The power board of a drone sits in a moulded tray whose lid is the frame's top plate. Rain and dust must be kept out of the joint between them. Origin: the middle of the tray's rear edge; x sideways, y forward.
- Tray rim: 2 mm wide. Its outside runs from x -78 to 78 and y 0 to 116, with front corners of 14 mm radius and rear corners of 4 mm.
- Gap between rim and plate: 1.3 mm, set by the frame.
- The tray's rear side is open for cables, at the rim from x -73.5 to 73.5. A separate foam wall closes it and presses against the plate by itself. It is glued to the tray and stands from y -3.5 to 0.5.
- The seal must stay with the plate when that is lifted off.
- Moulding and assembly may shift the rim by about 1 mm sideways.
- Quantity: 3,000 a year.

With the gap fixed at 1.3 mm, the thickness follows: 2 mm of closed-cell EPDM foam is squeezed by 35%, enough to seal over small waves in the rim without lifting the plate.

The strip is 5 mm wide on a 2 mm rim. That leaves 1.5 mm on either side, so a rim that sits 1 mm out of place still lands fully on foam.

It is a U and not a closed ring. The rear foam wall already seals against the plate, and a strip across the open back would have no rim to press on. The legs of the U run on to y -1 at their full width of 5 mm, and overlap the wall by 1.5 mm. Legs that ended at y 0 would overlap it by only 0.5 mm. That is too little: a tray that sits 1 mm too far back takes the wall with it, and a 0.5 mm slot would open to the rain at the end of each leg. With the longer legs, 0.5 mm of overlap is left even then.

One steel-rule die cuts it flat in one piece, so there are no joints at the front corners. The inner edges run straight to the ends, at x -74.5 and 74.5: a 0.5 mm step there, to match the opening in the tray more closely, would be too small to bend in steel rule. It is glued to the plate.

The model, in CadQuery:

```python
"""Tray gasket, before it is squeezed. The tray's rear edge, y 0 in the brief, is at y 280 here; the face at z 2 is glued to the plate."""

import cadquery as cq

THIN = 2
GASKET_T = 2

TRAY = [(78, 280, 4), (78, 396, 14)]  # x, y and corner radius on the +x side
LEG_END = TRAY[0][1] - 1  # past the tray's rear edge, onto the foam wall


def prism(inset):
    """The tray's rim from LEG_END forward, drawn in by inset, with its front corners rounded."""
    x, y, r = (size - inset for size in TRAY[1])
    return (
        cq.Workplane("XY")
        .polyline([(-x, LEG_END), (x, LEG_END), (x, y), (-x, y)])
        .close()
        .extrude(GASKET_T)
        .edges("|Z and >Y")
        .fillet(r)
    )


result = prism(-1.5).cut(prism(THIN + 1.5))
```
